Design the block that carries one end of a worm and its gear motor inside a robot arm's joint. The datum is the worm's axis and the block's face toward the worm, x = 0.

- The block stands in a pocket shared by two case halves: 19.56 mm along x, 44.06 high and 47 wide, centred on the axis, with 3 mm corner radii.
- A taper roller bearing, 35 mm across and 11.75 wide, enters from x = 0. Shims of 0.1 to 0.8 mm, nominally 0.5, go behind its cup, so the cup must slide.
- The motor sits on the far face: 42 mm square flange, 25.95 mm pilot 2 mm long, four M4 threads 9 mm deep on a 33 mm square. It is fitted before the worm. Its 12 mm shaft reaches through to the worm.

Worm thrust peaks at 11 kN, toward the motor, where only 2 mm at each end of the width is backed. The joint is sealed and greased. Make 160 a year.

Bearing and motor must share one axis, so the bearing seat and the 26 mm hole for the pilot are bored from the same side in one holding. Only the block's ends are backed, so the thrust bends it: 5,500 N × 12.8 mm over some 600 mm³, the rounded corners taken off, gives 117 MPa. The backed strips bear 11,000 / 148 = 74 MPa. Milled 6061-T6 takes both.

The seat is 35.018 mm wide, so the cup slides, and 12.25 mm deep for the bearing and its nominal shims. That leaves 7.25 mm of metal behind it in a block 19.5 mm thick.

The motor's threads face the block, so its screws come from the worm's side. Their heads sink into counterbores 7.5 mm wide and 6.5 deep, which leave 2 mm of wall to the bearing seat.

The outside is 44 by 46.9 mm with 3 mm corners. It drops into the pocket with a few hundredths of play, and both case halves can close on it.

The part in FreeCAD (millimetres):

```python
"""Worm motor block."""

import FreeCAD as App
import Part
from FreeCAD import Vector

PX = Vector(1, 0, 0)
SIDES = (1, -1)


def grid(x, y, centre=(0, 0)):
    return [(centre[0] + i * x / 2, centre[1] + j * y / 2) for i in SIDES for j in SIDES]


CLEAR = {3: 3.4, 4: 4.5, 5: 5.5, 6: 6.6, 8: 9, 16: 17}
LEAD_IN = 0.5
BEARING_FIT = 0.012
SLIDING_FIT = 0.03  # the play of what goes on and comes off by hand
WORM_BEARING_D = 35
WORM_BEARING_W = 11.75
WORM_SHIM_T = 0.5  # a pack behind each sliding cup, picked from 0.1 to 0.8: their sum leaves 0.02 to 0.06 of end play, their difference centres the worm on its wheel
BLOCK_SIZE = 44
BLOCK_SPAN = 47
MOTOR_BLOCK_T = 19.5
CORNER = 3
MOTOR_PILOT_D = 26
MOTOR_BOLTS = grid(33, 33)
MOTOR_BOLT_SUNK = 6.5


def drill(shape, mouths, way, diameter, depth):
    return shape.cut([Part.makeCylinder(diameter / 2, depth, Vector(*m), way) for m in mouths])


def countersink(shape, mouths, way, diameter, hole):
    return shape.cut([Part.makeCone(diameter / 2, hole / 2, (diameter - hole) / 2, Vector(*m), way) for m in mouths])


def seat(shape, mouths, way, diameter, depth):
    """The bore for a bearing, with a lead-in."""
    bore = diameter - BEARING_FIT
    shape = drill(shape, mouths, way, bore, depth)
    return countersink(shape, mouths, way, bore + 2 * LEAD_IN, bore)


def worm_block(thickness):
    """Carries a worm bearing; its ends stand in slots of both halves of a link. x is the worm's axis."""
    height = BLOCK_SPAN - 0.1
    block = Part.makeBox(thickness, BLOCK_SIZE, height, Vector(0, -BLOCK_SIZE / 2, -height / 2))
    corners = [e for e in block.Edges if abs(e.CenterOfMass.z) < 0.001 and e.BoundBox.ZLength > height - 0.001]
    block = block.makeFillet(CORNER, corners)
    block = seat(block, [(0, 0, 0)], PX, WORM_BEARING_D + SLIDING_FIT, WORM_BEARING_W + WORM_SHIM_T)
    return drill(block, [(0, 0, 0)], PX, MOTOR_PILOT_D, thickness)


block = worm_block(MOTOR_BLOCK_T)
block = drill(block, [(0, y, z) for y, z in MOTOR_BOLTS], PX, CLEAR[4], MOTOR_BLOCK_T)
block = drill(block, [(0, y, z) for y, z in MOTOR_BOLTS], PX, 7.5, MOTOR_BOLT_SUNK)

result = block.removeSplitter()
Part.show(result)
```
